- Carries a servo motor's rotor and drives the customer's machine at 3,000 rpm.
- Datum: mounting face, z = 0, positive towards the drive end.
- Drive end: 14 k6, z = 0 to 30, M5 centre thread, key 5 x 5 x 20.
- Collar and front bearing: bore 15, z = -19 to 0.
- Brake hub: bore 16, z = -53 to -39, key 5 x 5 x 12. Spacer, same bore, up to z = -19.5. Shims, bore 15, 0.2 to 0.8 mm thick in all and drawn as 0.5, fill the gap to the front bearing.
- Rotor: four keyed stacks, bore 20, each 17.5 long, z = -138 to -68; a 3 mm balance ring at each end.
- Rear bearing: bore 12, z = -175 to -165.
- Encoder: bore 8, z = -195.8 to -179.8, held by an M6 nut 7 mm high.
- Loads: 370 N across at z = 15, 70 N axial, 7.5 N m.
- 1,500 a year.

Every round part slides on from one end or the other, so the diameters fall both ways from a 24 mm shoulder between z = -53 and -65. It stops the brake hub on one side and the front balance ring on the other.

C45 is ample. The weakest section, the drive-end keyway taken as an 11 mm round, sees about 56 MPa from bending and torque together.

Two rotor keyways, each 12 mm long, lie under the joints at z = -85.5 and -120.5, so each key holds two stacks. A third pocket, 19 mm long, stays empty between them and makes up for the weight of the keys that stand out. All keyways are on one side.

The shaft is turned from bar and milled. Then all seats are ground between centres, so that bearings, rotor and drive end share one axis. Pressed seats are 0.01 mm over size, the core 0.05 mm, and sliding ones 0.02 mm under.

The part in CadQuery (millimetres):

```python
"""Shaft. Its keyways look along x."""

import math
import cadquery as cq

LEAD_IN, EDGE = 0.5, 0.3
DRILL_POINT = 140
FRONT_BEARING, REAR_BEARING = (15, 35, 11), (12, 32, 10)  # 6202 locates, 6201 floats
FRONT_BEARING_Z, REAR_BEARING_Z = -19, -175  # their rear faces
BRAKE_HUB_BORE = 16
BRAKE_HUB_L = 14
BRAKE_HUB_Z = -53
SHEET, SHEETS = 0.5, 140
STACK = SHEET * SHEETS
STACK_Z = -68  # its front face
ROWS = 4
CORE_BORE = 20
ROW_L = STACK / ROWS
BALANCE_T = 3
SHAFT_D, SHAFT_L = 14, 30
KEY_W = 5
KEY_DEPTH = 3
KEY_L = 20
KEY_Z = 16
BRAKE_KEY_L = 12
CORE_KEY_L = 12
BALANCE_POCKET_L = 19  # stays empty between the rotor's two keys, and makes up for what they stand out of the shaft
BRAKE_KEY_Z = BRAKE_HUB_Z + BRAKE_HUB_L / 2
CENTRE_TAPPED, CENTRE_SINK, TAIL_SINK = (5, 4.2, 12.5, 16), 6, 2.5
JOURNAL_TIGHT, CORE_TIGHT, KEY_TIGHT, SLIDE_PLAY = 0.01, 0.05, 0.03, 0.02
SHOULDER_D, NECK_D, STEP_D, LOW_STEP = 24, 17, 11, 1.5
TAIL_THREAD = 6
TAIL_RELIEF = 4.6
TAIL_Z = -204.5
WALL_Z = -182
ENCODER_L = 16
ENCODER_RIM_T = 2.5
ENCODER_PROUD = 0.3  # the rim of the encoder's fixed part stands this far out of the rear housing's wall, so that its screws' washers clamp it
ENCODER_Z = WALL_Z + ENCODER_RIM_T - ENCODER_PROUD
ENCODER_BORE = 8


def slope(angle):
    return math.tan(math.radians(angle))


def half_section(outline):
    return cq.Workplane("XZ").polyline([(d / 2, z) for d, z in outline]).close()


def blind_hole(size, drill, depth, drill_depth):
    """A tapped or reamed hole that runs down from z = 0."""
    point = drill / 2 / slope(DRILL_POINT / 2)
    outline = [(0, 0), (size, 0), (size, -depth), (drill, -depth), (drill, -drill_depth), (0, -drill_depth - point)]
    return half_section(outline).revolve(360, (0, 0, 0), (0, 1, 0))


CORE_SEAT = CORE_BORE + CORE_TIGHT
CORE_FRONT, CORE_END = STACK_Z + BALANCE_T, STACK_Z - STACK - BALANCE_T - 1
DRIVE_END, FRONT_JOURNAL, REAR_JOURNAL = (size + JOURNAL_TIGHT for size in (SHAFT_D, FRONT_BEARING[0], REAR_BEARING[0]))
REAR_SHOULDER, ENCODER_END = REAR_BEARING_Z + REAR_BEARING[2], ENCODER_Z - ENCODER_L
SHAFT_STEPS = [(DRIVE_END, 0), (FRONT_JOURNAL, FRONT_BEARING_Z - 1), (BRAKE_HUB_BORE - SLIDE_PLAY, BRAKE_HUB_Z), (SHOULDER_D, CORE_FRONT),
               (CORE_SEAT, CORE_END), (NECK_D, REAR_SHOULDER), (REAR_JOURNAL, REAR_BEARING_Z - 1), (STEP_D, ENCODER_Z),
               (ENCODER_BORE - SLIDE_PLAY, ENCODER_END + 2), (TAIL_RELIEF, ENCODER_END), (TAIL_THREAD, TAIL_Z)]
SHAFT_KEYWAY, BRAKE_KEYWAY = (SHAFT_D, KEY_Z, KEY_L), (BRAKE_HUB_BORE, BRAKE_KEY_Z, BRAKE_KEY_L)
ROTOR_KEYWAYS = [(CORE_BORE, STACK_Z - ROW_L * row, CORE_KEY_L) for row in range(1, ROWS, 2)]  # each lies under the joint of two stacks, and keys both
BALANCE_POCKET = (CORE_BORE, STACK_Z - STACK / 2, BALANCE_POCKET_L)
KEYWAYS = [SHAFT_KEYWAY, BRAKE_KEYWAY, *ROTOR_KEYWAYS, BALANCE_POCKET]


def stepped():
    """The shaft's outline. Outer corners are chamfered, except beside the thread's relief, and a low step is all chamfer."""
    outline, start, sizes = [], SHAFT_L, [0, *(d for d, _ in SHAFT_STEPS), 0]
    for before, (d, end), after in zip(sizes, SHAFT_STEPS, sizes[2:]):
        for z, way, other in ((start, -1, before), (end, 1, after)):
            edge = EDGE if other else LEAD_IN
            if other > d or other == TAIL_RELIEF:
                corner = [(d, z)]
            elif d - other < LOW_STEP:
                corner = [(d, z + way * LEAD_IN)]
            else:
                corner = [(d - 2 * edge, z), (d, z + way * edge)]
            outline += corner[::-way]
        start = end
    return outline


shaft = half_section([(0, SHAFT_L), *stepped(), (0, TAIL_Z)]).revolve(360, (0, 0, 0), (0, 1, 0))

for diameter, middle, length in KEYWAYS:
    keyway = (
        cq.Workplane("YZ", origin=(diameter / 2 - KEY_DEPTH, 0, middle))
        .slot2D(length, KEY_W - KEY_TIGHT, 90)
        .extrude(KEY_W)
    )
    shaft = shaft.cut(keyway)

centre = blind_hole(*CENTRE_TAPPED).translate((0, 0, SHAFT_L))
centre_sink = cq.Solid.makeCone(CENTRE_SINK / 2, 0, CENTRE_SINK / 2 / slope(30), cq.Vector(0, 0, SHAFT_L), cq.Vector(0, 0, -1))
tail_sink = cq.Solid.makeCone(TAIL_SINK / 2, 0, TAIL_SINK / 2 / slope(30), cq.Vector(0, 0, TAIL_Z), cq.Vector(0, 0, 1))

result = shaft.cut(centre).cut(cq.Workplane(obj=centre_sink)).cut(cq.Workplane(obj=tail_sink))
```
